A robot's upright column, a 40 x 40 mm profile with 8 mm slots, passes through a deck and needs bracing there on its left and right faces. Take the column's axis at the deck's top as datum, with x to the side and y to the rear. On each side the deck offers two M5 screw points at x = 38, y = ±48 mm; the column takes M5 slot nuts anywhere up the middle of its face. The worst load is 30 N toward the rear, 769 mm above the deck, and each brace should be able to take half of that moment. Circuit boards start at y = ±65 mm. Dry indoor use; 400 a year.

Half the moment is 30 x 0.769 / 2 = 11.5 N m, acting in the plane of the column's side face. A flat plate on that face is stiff in just this direction, so I bend one blank into an L: a leg 110 mm high on the column and a foot on the deck.

The two column screws stand 55 mm apart and take 210 N each. The foot screws, 96 mm apart, take 120 N each. They pull 15 mm from the leg; over some 40 mm of foot that is about 29 MPa in 3.04 mm sheet, low for 5052-H32, which also bends well at a 4 mm inside radius.

The foot is 120 mm wide, clear of the boards by 5 mm a side. From 14 mm up the leg tapers to the column's 40 mm, since the moment there passes through the two middle screws. Laser cutting gives outline and holes in one go.

The part in FreeCAD (millimetres):

```python
"""Gusset."""

import math

import FreeCAD as App
import Part
from FreeCAD import Vector

THIN = 1.52
SHEET = 3.04
BEND_R = {THIN: 1.5, SHEET: 4}  # inside radius for each thickness
CLEAR = {2: 2.4, 3: 3.4, 4: 4.5, 5: 5.5}  # clearance holes; holes at the thread's own size are tapped
GUSSET_FOOT, GUSSET_W, GUSSET_H, GUSSET_SCREWS = (38, 48), 120, 110, (35, 90)
COLUMN_W = 40
SIDES = (-1, 1)


x, shoulder = COLUMN_W / 2, 14

# The bent sheet, drawn from the side and extruded across its width
y = -GUSSET_W / 2
end = GUSSET_FOOT[0] + 10
inner = BEND_R[SHEET]
outer = inner + SHEET
cx, cz = x + outer, outer  # centre of the bend
c45 = math.cos(math.radians(45))

a = Vector(x, y, GUSSET_H)
b = Vector(x, y, cz)
c = Vector(cx, y, 0)
d = Vector(end, y, 0)
e = Vector(end, y, SHEET)
f = Vector(cx, y, SHEET)
g = Vector(x + SHEET, y, cz)
h = Vector(x + SHEET, y, GUSSET_H)
section = Part.Wire([
    Part.LineSegment(a, b).toShape(),
    Part.Arc(b, Vector(cx - outer * c45, y, cz - outer * c45), c).toShape(),
    Part.LineSegment(c, d).toShape(),
    Part.LineSegment(d, e).toShape(),
    Part.LineSegment(e, f).toShape(),
    Part.Arc(f, Vector(cx - inner * c45, y, cz - inner * c45), g).toShape(),
    Part.LineSegment(g, h).toShape(),
    Part.LineSegment(h, a).toShape(),
])
gusset = Part.Face(section).extrude(Vector(0, GUSSET_W, 0))

# The outline seen from the front, with its top corners rounded
outline = [(-GUSSET_W / 2, 0), (GUSSET_W / 2, 0), (GUSSET_W / 2, shoulder), (x, GUSSET_H), (-x, GUSSET_H), (-GUSSET_W / 2, shoulder)]
points = [Vector(0, py, pz) for py, pz in outline]
blank = Part.Face(Part.makePolygon(points + points[:1])).extrude(Vector(GUSSET_W, 0, 0))
corners = [
    edge for edge in blank.Edges
    if abs(edge.CenterOfMass.z - GUSSET_H) < 0.001 and abs(abs(edge.CenterOfMass.y) - x) < 0.001
]
blank = blank.makeFillet(6, corners)
gusset = gusset.common(blank)

# Screw holes in the foot and in the upright
holes = [
    Part.makeCylinder(CLEAR[5] / 2, 4 * SHEET, Vector(GUSSET_FOOT[0], s * GUSSET_FOOT[1], -2 * SHEET))
    for s in SIDES
]
holes += [
    Part.makeCylinder(CLEAR[5] / 2, 4 * SHEET, Vector(x - 2 * SHEET, 0, z), Vector(1, 0, 0))
    for z in GUSSET_SCREWS
]
gusset = gusset.cut(holes)

result = gusset
Part.show(result)
```
